Between a small robot's deck and the cell holder hung below it, a piece must space the two apart, carry leads and keep knocks of about 20 N off the power switch, while a finger can still work it. With x forward and y left from the axle's middle, the holder spans x = -35 to 56 and y = ±19.8, on M3 screws at x = -8 and 29, y = 0; motor brackets reach 2.8 mm below the deck outside y = ±19, so the holder must hang lower than that. Four leads 1.3 mm thick leave the holder's back at x = -26: two go out to the right near x = -28, to the controller's plugs, and two run forward and rise through the deck at 30, 16, to the motor driver. Four more come in from the controller's plugs on the right near x = -18 and run forward to the sensors. One of the driver's M3 screws ends level with the deck's underside at 23, 8.5, and its tip needs room; the switch knob, 4 mm square with 3 mm of travel, is 12 mm below the holder's back and sticks out behind to x = -37.5. Indoor use, 200 a year.

The brackets rule out a gap under 2.8 mm, and the leads need depth too, so the plate is 5 mm thick. At 33.6 mm wide it passes between the brackets.

Ways 3.2 mm deep are open toward the holder, so the leads are simply laid in before the holder closes them. Each is 7 mm wide, and four leads side by side take 5.2. A wider bay at the rear gathers the leads from the holder and from the right. The full 5 mm remains around both screws, so tightening them can't crush a lead.

Two 5 mm square ribs hang 15 mm down behind the holder and stand 2.7 mm beyond the knob, with 16 mm between them for a finger. They sit 0.2 mm off the holder's rear wall, which backs them up when something hits them.

I print it in PLA on its deck face, ways and ribs upward, so that it needs no supports.

The model, in build123d:

```python
"""Cradle. Stands between the cell holder and the deck, carries the leads over the holder's back, and guards the switch.
x and y run from the axle's middle, z up from the holder's back"""

from build123d import *

FROM_X = (Align.MIN, Align.CENTER)
SUPPLY_SLOT = (30, 16.2, 4, 8)
M3_HOLE = 3.4
M3_INSERT_D = 4
PITCH = 2.54
DRIVER_AT = (4.5, 27)
DRIVER_HOLE_PITCH = 37
DRIVER_HOLES = [(x * DRIVER_HOLE_PITCH / 2, y * DRIVER_HOLE_PITCH / 2) for x, y in ((-1, 1), (1, -1), (-1, -1), (1, 1))]
HOLDER_X = 10.5
HOLDER_L = 91
HOLDER_SCREWS = [(-8, 0), (29, 0)]
CRADLE_REAR, CRADLE_FRONT, CRADLE_W, CRADLE_H, CRADLE_WINDOW = -33, 33, 33.6, 5, (7, 0, 22, 22)  # x, y, length, width
LEAD_HOLE_X = -26
LEAD_HOLE_L = 7
LEAD_BAY_L = 18.5
LEAD_WAY_Y = 7.5
LEAD_WAY_W = 7
LEAD_WAY_H = 3.2
GUARD_GAP, GUARD_W, GUARD_L, GUARD_DROP = 16, 5, 5, 15


def shifted(points, by):
    return [(x + by[0], y + by[1]) for x, y in points]


def across(x, y, count, pitch=PITCH):
    return [(x, y + (k - (count - 1) / 2) * pitch) for k in range(count)]


DRIVER_BOSSES = shifted(DRIVER_HOLES, DRIVER_AT)
DRIVER_SCREWS = DRIVER_BOSSES[:2]

holder_rear, bay_rear = HOLDER_X - HOLDER_L / 2 - 0.2, LEAD_HOLE_X - LEAD_HOLE_L / 2
slot_x, slot_y, slot_l, slot_w = SUPPLY_SLOT
with BuildPart() as cradle:
    with BuildSketch() as plan:
        with Locations((CRADLE_REAR, 0)):
            Rectangle(CRADLE_FRONT - CRADLE_REAR, CRADLE_W, align=FROM_X)
        with Locations(*across(holder_rear - GUARD_L, 0, 2, GUARD_GAP + GUARD_W)):
            Rectangle(2 * GUARD_L, GUARD_W, align=FROM_X)
        with Locations(CRADLE_WINDOW[:2]):
            Rectangle(*CRADLE_WINDOW[2:], mode=Mode.SUBTRACT)
        with Locations((slot_x, slot_y)):
            Rectangle(2 * slot_l, slot_w + 1, mode=Mode.SUBTRACT)
        fillet(plan.vertices(), 1)
        with Locations(*HOLDER_SCREWS):
            Circle(M3_HOLE / 2, mode=Mode.SUBTRACT)
        # Room for the tip of the driver's inner screw
        with Locations(DRIVER_SCREWS[1]):
            Circle(M3_INSERT_D / 2, mode=Mode.SUBTRACT)
    extrude(amount=CRADLE_H)
    # Ways for the leads: a bay that opens toward the controller's plugs, one way to the sensors, one to the driver
    with BuildSketch():
        with Locations((bay_rear, 0)):
            Rectangle(LEAD_BAY_L, 2 * LEAD_WAY_Y + LEAD_WAY_W, align=FROM_X)
        with Locations((bay_rear, -LEAD_WAY_Y)):
            Rectangle(LEAD_BAY_L + LEAD_WAY_H, CRADLE_W, align=(Align.MIN, Align.MAX))
        with Locations(*across(bay_rear, 0, 2, 2 * LEAD_WAY_Y)):
            Rectangle(HOLDER_L, LEAD_WAY_W, align=FROM_X)
        with Locations((CRADLE_WINDOW[0] + CRADLE_WINDOW[2] / 4, LEAD_WAY_Y)):
            Rectangle(HOLDER_L, CRADLE_W, align=Align.MIN)
    extrude(amount=LEAD_WAY_H, mode=Mode.SUBTRACT)
    # Two ribs behind the holder stand 2.7 beyond the switch's knob, with a finger's room between them
    with BuildSketch():
        with Locations(*across(holder_rear - GUARD_L, 0, 2, GUARD_GAP + GUARD_W)):
            RectangleRounded(GUARD_L, GUARD_W, 1, align=FROM_X)
    extrude(amount=-GUARD_DROP)
    chamfer(cradle.edges().group_by(Axis.Z)[0], 0.6)

result = cradle.part
```
